This floor carries a toy caterpillar's tail and slides in its front half; 200,000 a year. Datum in mm: x back from the tail arch's pivot, y right, z above the table.

- Guide: a channel 7.2 wide, z 3.1 to 5.1. It spans x −39.6 to −16.2 stretched and x −32.6 to −9.2 contracted, where the front half ends. Ahead of it there is free room to x −41.1 when contracted.
- A fixed fin, 3.6 long and 1.8 wide, hangs through the channel; its front face is at x −28.5 stretched, −21.5 contracted. It must stop the tail just beyond the stroke.
- Drive link: 1.1 thick, 2.6 eye at x −6.1, z 13.5, inner face y 6.35; 0.5 N from the drive. When the tail is pulled by hand, the link tightens just after the fin and shares the load.
- Axle: 1.5 at x −2, z 6; wheel hubs from y ±6.75.
- Pawl pin: 2.0, from the left at x 5.6, z 9.6. The pawl's heel hangs to z 5.8 and may lift 13°.
- Shell: 1.9 socket from z 15.5 up at x 3; bosses for 1.7 screws at x 14.5, y ±6, z 6.6. A child pulls it back with 90 N.

Acetal slides well and is tough enough for a moulded link stud, so guide, floor and stud can be one injection-moulded piece.

The tongue is 7 × 1.8 mm and reaches to x −40.5, so it stays in the whole guide even when stretched. A slot 2.4 mm wide lets the fin pass. Its front end meets the fin 0.2 mm beyond the stroke and takes up to the whole of the child's pull: 90 / (4.6 × 1.8) = 11 MPa beside the slot.

Bending is worse, because the shell pulls well above the tongue. Pulled at about half its height, z 11, it bends with 90 × (11 − 4.1) = 620 N mm. The bare tongue between guide and kerbs can't carry that alone: 620 / (7 × 1.8² / 6) = 160 MPa, where acetal yields at about 65. It relies on the link, which tightens as the tail tips and takes about 620 / (13.5 − 4.1) = 66 N. That puts 66 × 8.4 / (2.5 × 4.8² / 6) = 58 MPa on the foot of the link's post, and the floor behind it still bends. Kerbs 2 mm thick therefore run along both sides back to the screws, and a gusset 8 mm long braces the post that enters the shell's socket. I still see little margin at 90 N, so this needs a test, with the link fitted.

The link turns on a 2.4 mm stud, heat-staked into a 3.6 mm head after fitting. The kerbs start at x −8.8, which leaves 0.4 mm to the front half when contracted.

The part in CadQuery (millimetres):

```python
"""Rear chassis. Floor of the rear body with the slotted guide tongue and the link's post; its kerbs run back to the screws, to carry a pull on the tail."""

import math
import cadquery as cq

SIDES = (-1, 1)
PLAY = 0.2  # on the diameter of a pivot
KNURL_PRESS = 0.02  # where a knurled pin or axle bites into plastic
END_PLAY = 0.15
LEAD_IN = 0.3
AXLE_D = 1.5
WALL = 1.1
RIM = 4
TAIL_PLAN = 2.7
REAR_PIVOT = (61.5, 8.7)
POST_D = 2.6
PEG_D = 1.8
PEG_L = 2.8
REAR_POST = (3, 0, 15.5)
REAR_SCREWS = [(14.5, side * 6) for side in SIDES]
SCREW_D = 1.7
FLOOR_T = 1.1
FLOOR_Z = RIM + FLOOR_T
TAIL_FLOOR = (14.5, 6, 5.5, 9.6)
TAIL_WINDOW = (13, 9, 4.4)  # middle, length and width
GUSSET_L = 8  # at the foot of the tail's post, which a pull on the shell bends
RAIL_Y, CHEEK_T, KERB_Z = 6.6, 2, 7.2
REAR_KERB = (-8.8, 12.3)
REAR_CHASSIS_START = REAR_KERB[0]
TONGUE_W = 7
TONGUE_T = 1.8
TONGUE_Z = 3.2
TONGUE_TIP = -40.5
TONGUE_ROOT = -1
FIN_L, FIN_W, FIN_GAP, TONGUE_SLOT_W = 3.6, 1.8, 0.2, 2.4  # pulled apart by hand, the end of the tongue's slot meets the motor's fin before the link is tight
UPPER_STRAPS = [(25.2, 27.6), (37, 42.3)]
CUP_D, CUP_BORE_D, CUP_DEPTH = 5.5, 3.5, 1.5
SCREW_Z = RIM + CUP_DEPTH
CUP_Z = SCREW_Z + FLOOR_T
CRADLE_GAP = 0.1
REAR_AXLE = -2
AXLE_CHEEK_L, AXLE_CHEEK_Z = 5, 7.9
WHEEL_D = 12
AXLE_Z = WHEEL_D / 2
PAWL_PIVOT = (7.6, 3.6)
PAWL_ARM_T, PAWL_HEEL_W, PAWL_HEEL_L, PAWL_LIFT, PAWL_STOP_Z = 0.85, 1, 3.8, 13, 6.6
LEVER_T, EYE_D = 1.1, 4.6  # pawls and link
PIN_D = 2
PIN_SHOULDER_D = 2.4
PIN_HEAD_D = 3.6
PIN_HEAD_T = 0.6
PIN_HEAD_R = 0.3
PIN_SHOULDER_L = LEVER_T + 2 * END_PLAY
CRANK_R = 3.5
CRANK_T = 2
LINK_L = 27
LINK_POST_Z = 13.5
ARBOR_AT, MOTOR_Y = (18, 13.5), 4
MODULE = 0.3
MAIN_TEETH = 40
PINION_TEETH = 8


def polar(r, angle, about=(0, 0)):
    return (about[0] + r * math.cos(math.radians(angle)), about[1] + r * math.sin(math.radians(angle)))


def pinion_turn(wheel_turn, teeth, way):
    """How a pinion stands that lies that way from its wheel and meshes with it."""
    return (way + 180 + 180 / PINION_TEETH + (way - wheel_turn) * teeth / PINION_TEETH) % (360 / PINION_TEETH)


def body_length(crank):
    """From the crank's axis to the link's post."""
    along, up = polar(CRANK_R, crank)
    return along + math.sqrt(LINK_L ** 2 - (ARBOR_AT[1] + up - LINK_POST_Z) ** 2)


CRANK_AT = (MODULE * (MAIN_TEETH + PINION_TEETH) / 2, 0)
CRANK_TURN = pinion_turn(0, MAIN_TEETH, 0)
CRANK_PIN = polar(CRANK_R, CRANK_TURN, (ARBOR_AT[0] + CRANK_AT[0], ARBOR_AT[1]))
LINK_TURN = math.degrees(math.asin((LINK_POST_Z - CRANK_PIN[1]) / LINK_L))
LINK_END = polar(LINK_L, LINK_TURN, CRANK_PIN)
STROKE_IN = body_length(CRANK_TURN) - body_length(180)
CRANK_Y = MOTOR_Y + PLAY
PAWL_STOP = -PAWL_HEEL_W / 2 * math.cos(math.radians(PAWL_LIFT)) - PAWL_HEEL_L * math.sin(math.radians(PAWL_LIFT))  # from the pawl's pivot
FIN_X = UPPER_STRAPS[1][0] - CRADLE_GAP - FIN_L
STROKE_OUT = 2 * CRANK_R - STROKE_IN
SIDE = "XZ"  # sketches of side views; its normal points to -y, the toy's left


def evenly(points, count):
    """Points at even steps along a fine line."""
    run = [0]
    for a, b in zip(points, points[1:]):
        run.append(run[-1] + math.dist(a, b))
    steps = [run[-1] * k / count for k in range(1, count)]
    spots = [(sum(r <= s for r in run) - 1, s) for s in steps]
    between = [tuple(u + (v - u) * (s - run[i]) / (run[i + 1] - run[i]) for u, v in zip(points[i], points[i + 1])) for i, s in spots]
    return [points[0], *between, points[-1]]


def oval_points(fore, aft, half, plan, seam=0):
    """A dome's outline in plan, about its middle."""
    full = lambda v: math.copysign(abs(v) ** (2 / plan), v)
    ways = [polar(1, seam + k / 2) for k in range(721)]
    return evenly([((aft if c > 0 else fore) * full(c), half * full(s)) for c, s in ways], 28)[:-1]


def staked_head(diameter, height, rounding):
    """What the hot tool makes of a pin's end; it stands on z = 0."""
    return cq.Workplane("XY").circle(diameter / 2).extrude(height).faces(">Z").edges().fillet(rounding)


def stake_stock(head, diameter, point):
    """The length of pointed pin that melts into that head."""
    return head.val().Volume() / (math.pi * diameter ** 2 / 4) + 2 * point ** 2 / diameter


def upright(x0, x1, y0, y1, top, round_top=0):
    """A drafted block that stands on a chassis floor; its sizes hold at the floor."""
    block = (
        cq.Workplane("XY", origin=((x0 + x1) / 2, (y0 + y1) / 2, FLOOR_Z))
        .rect(x1 - x0, abs(y1 - y0))
        .extrude(top - FLOOR_Z, taper=0.6)
    )
    if round_top:
        block = block.faces(">Z").edges("|Y").fillet(round_top)
    return block


def running_gear(axle, kerb, post, screws):
    """What both chassis carry: kerbs, cheeks for the axle, a post and a stop for the pawl, and a pegged post and two cups for the shell."""
    pawl = axle + PAWL_PIVOT[0]
    post_l = post[2] - FLOOR_Z
    gear = (
        cq.Workplane("XZ", origin=post)
        .polyline([
            (0, -post_l),
            (POST_D / 2 + post_l * math.tan(math.radians(0.6)), -post_l),
            (POST_D / 2, 0),
            (PEG_D / 2, 0),
            (PEG_D / 2, PEG_L - LEAD_IN),
            (PEG_D / 2 - LEAD_IN, PEG_L),
            (0, PEG_L),
        ])
        .close()
        .revolve(360, (0, 0), (0, 1))
    )
    for side in SIDES:
        gear = gear.union(upright(*kerb, side * (RAIL_Y - CHEEK_T), side * RAIL_Y, KERB_Z))
        gear = gear.union(upright(axle - AXLE_CHEEK_L / 2, axle + AXLE_CHEEK_L / 2, side * (RAIL_Y - CHEEK_T), side * RAIL_Y, AXLE_CHEEK_Z, 1.8))
    gear = gear.union(upright(pawl - EYE_D / 2 - 0.1, pawl + EYE_D / 2 + 0.1, -RAIL_Y, CHEEK_T - RAIL_Y, AXLE_Z + PAWL_PIVOT[1] + EYE_D / 2, 2))
    stop = (
        cq.Workplane("XY", origin=(pawl + PAWL_STOP - WALL, -RAIL_Y, RIM))
        .box(WALL, 2 * (END_PLAY + PAWL_ARM_T), PAWL_STOP_Z - RIM, centered=(False, True, False))
    )
    cups = cq.Workplane("XY", origin=(0, 0, FLOOR_Z)).pushPoints(screws).circle(CUP_D / 2).extrude(CUP_Z - FLOOR_Z)
    return gear.union(stop).union(cups)


def chassis_holes(axle, screws):
    axle_hole = cq.Workplane(SIDE).moveTo(axle, AXLE_Z).circle((AXLE_D + PLAY) / 2).extrude(RAIL_Y + 1, both=True)
    pawl_hole = (
        cq.Workplane(SIDE)
        .workplane(offset=RAIL_Y + 1)
        .moveTo(axle + PAWL_PIVOT[0], AXLE_Z + PAWL_PIVOT[1])
        .circle((PIN_D - KNURL_PRESS) / 2)
        .extrude(-CHEEK_T - 1.1)
    )
    bores = (
        cq.Workplane("XY", origin=(0, 0, RIM))
        .pushPoints(screws)
        .circle(CUP_BORE_D / 2)
        .extrude(CUP_DEPTH)
    )
    screw_holes = (
        cq.Workplane("XY", origin=(0, 0, RIM))
        .pushPoints(screws)
        .circle((SCREW_D + PLAY) / 2)
        .extrude(CUP_Z - RIM)
    )
    return axle_hole.union(pawl_hole).union(bores).union(screw_holes)


def link_stud(staked):
    """Moulded in one with what carries it, from whose face at z = 0 it stands. Once the link is on, its point is heat-staked into a head, against a depth stop that leaves the eye free."""
    head = staked_head(PIN_HEAD_D, PIN_HEAD_T, PIN_HEAD_R)
    stock = 0 if staked else stake_stock(head, PIN_SHOULDER_D, LEAD_IN)
    stud = (
        cq.Workplane("XY", origin=(0, 0, -CRANK_T / 2))
        .circle(PIN_SHOULDER_D / 2)
        .extrude(CRANK_T / 2 + PIN_SHOULDER_L + stock)
    )
    if staked:
        return stud.union(head.translate((0, 0, PIN_SHOULDER_L)))
    return stud.faces(">Z").edges().chamfer(LEAD_IN)


staked = True

post, slot = LINK_END[0] - REAR_PIVOT[0], FIN_X - STROKE_OUT - FIN_GAP - REAR_PIVOT[0]

tongue = (
    cq.Workplane("XY", origin=(TONGUE_TIP, 0, TONGUE_Z))
    .box(TONGUE_ROOT - TONGUE_TIP, TONGUE_W, TONGUE_T, centered=(False, True, False))
    .faces("<X").edges().chamfer(LEAD_IN)
)
tongue_slot = (
    cq.Workplane("XY", origin=(slot, 0, TONGUE_Z))
    .box(FIN_GAP + 2 * CRANK_R + FIN_L + 1, TONGUE_SLOT_W, TONGUE_T, centered=(False, True, False))
    .edges("|Z").fillet((TONGUE_SLOT_W - FIN_W) / 2)
)
tongue = tongue.cut(tongue_slot)

outline = oval_points(*TAIL_FLOOR[1:], TAIL_PLAN, seam=180)
tail = (
    cq.Workplane("XY", origin=(TAIL_FLOOR[0], 0, RIM))
    .spline(outline, periodic=True, parameters=list(range(len(outline) + 1)), makeWire=True)
    .extrude(FLOOR_T)
)
window = (
    cq.Workplane("XY", origin=(TAIL_WINDOW[0], 0, RIM))
    .box(*TAIL_WINDOW[1:], FLOOR_T, centered=(True, True, False))
    .edges("|Z").fillet(1.5)
)
floor = (
    cq.Workplane("XY", origin=(REAR_CHASSIS_START, 0, RIM))
    .box(TAIL_FLOOR[0] - REAR_CHASSIS_START, 2 * RAIL_Y, FLOOR_T, centered=(False, True, False))
    .union(tail)
    .cut(window)
)

gusset = (
    cq.Workplane("XY", origin=(*REAR_POST[:2], FLOOR_Z))
    .rect(GUSSET_L, FLOOR_T)
    .workplane(offset=REAR_POST[2] - 1 - FLOOR_Z)
    .rect(POST_D - 0.5, FLOOR_T - 0.2)
    .loft()
)
link_post = upright(post - EYE_D / 2 - 0.1, post + EYE_D / 2 + 0.1, CRANK_Y - 0.4, CRANK_Y + CRANK_T + 0.07, LINK_POST_Z + EYE_D / 2, 2)
stud = link_stud(staked).rotate((0, 0, 0), (1, 0, 0), -90).translate((post, CRANK_Y + CRANK_T, LINK_POST_Z))

chassis = (
    tongue
    .union(floor)
    .union(running_gear(REAR_AXLE, REAR_KERB, REAR_POST, REAR_SCREWS))
    .union(gusset)
    .union(link_post)
    .union(stud)
    .cut(chassis_holes(REAR_AXLE, REAR_SCREWS))
)

result = chassis
```
